At the rear of a battery cart, a junction box for lamps and sensors hangs under the deck. It needs a mounting.

- The deck is 8 mm steel plate. Loads slide over it and water stands on it, so nothing may pass through.
- The box measures 120 x 80 x 55 mm and weighs 0.35 kg. Two ears take M5 x 10 screws, 140 mm apart; the ears are 4 mm thick and 154 mm long overall.
- A battery drawer passes 151 mm below the deck's underside, and cables need room above it.
- Along the cart there are 265 mm free ahead of the box's centre and 120 mm behind.
- Fitters unplug up to seven leads from below, so it sees tugs by hand.
- One per cart, 60 a year.

Since the deck can't be drilled, the threads have to be in a piece welded beneath it. I take a flat plate of S235, laser-cut to 170 x 80 mm, with two M5 threads 140 mm apart.

Thickness is what matters. An M5 x 10 screw goes through a 4 mm ear and 6 mm into the plate. At 10 mm the plate leaves 4 mm above the screw's tip, so it never bottoms on the deck, and 6 mm of thread is ample for a small box and tugs on its leads.

The length leaves 15 mm beyond each hole, and the width matches the box, which gets a flat seat. Corners are rounded to 5 mm. Plate and box together take 65 of the 151 mm above the drawer.

The part in build123d (millimetres):

```python
"""Junction pad."""

from build123d import *

TAB_T = 10
JUNCTION_SCREWS = 140
JUNCTION_PAD = (170, 80)


def grid_of(dx, dy, nx=2, ny=2):
    return [((i - (nx - 1) / 2) * dx, (j - (ny - 1) / 2) * dy) for i in range(nx) for j in range(ny)]


def plate(w, h, t, r=0, holes=(), hole_d=0):
    with BuildPart() as part:
        with BuildSketch():
            RectangleRounded(w, h, r) if r else Rectangle(w, h)
            if holes:
                with Locations(*holes):
                    Circle(hole_d / 2, mode=Mode.SUBTRACT)
        extrude(amount=t)
    return part.part


JUNCTION_TAPS = grid_of(JUNCTION_SCREWS, 0, 2, 1)

result = plate(*JUNCTION_PAD, TAB_T, 5, JUNCTION_TAPS, 5)
```
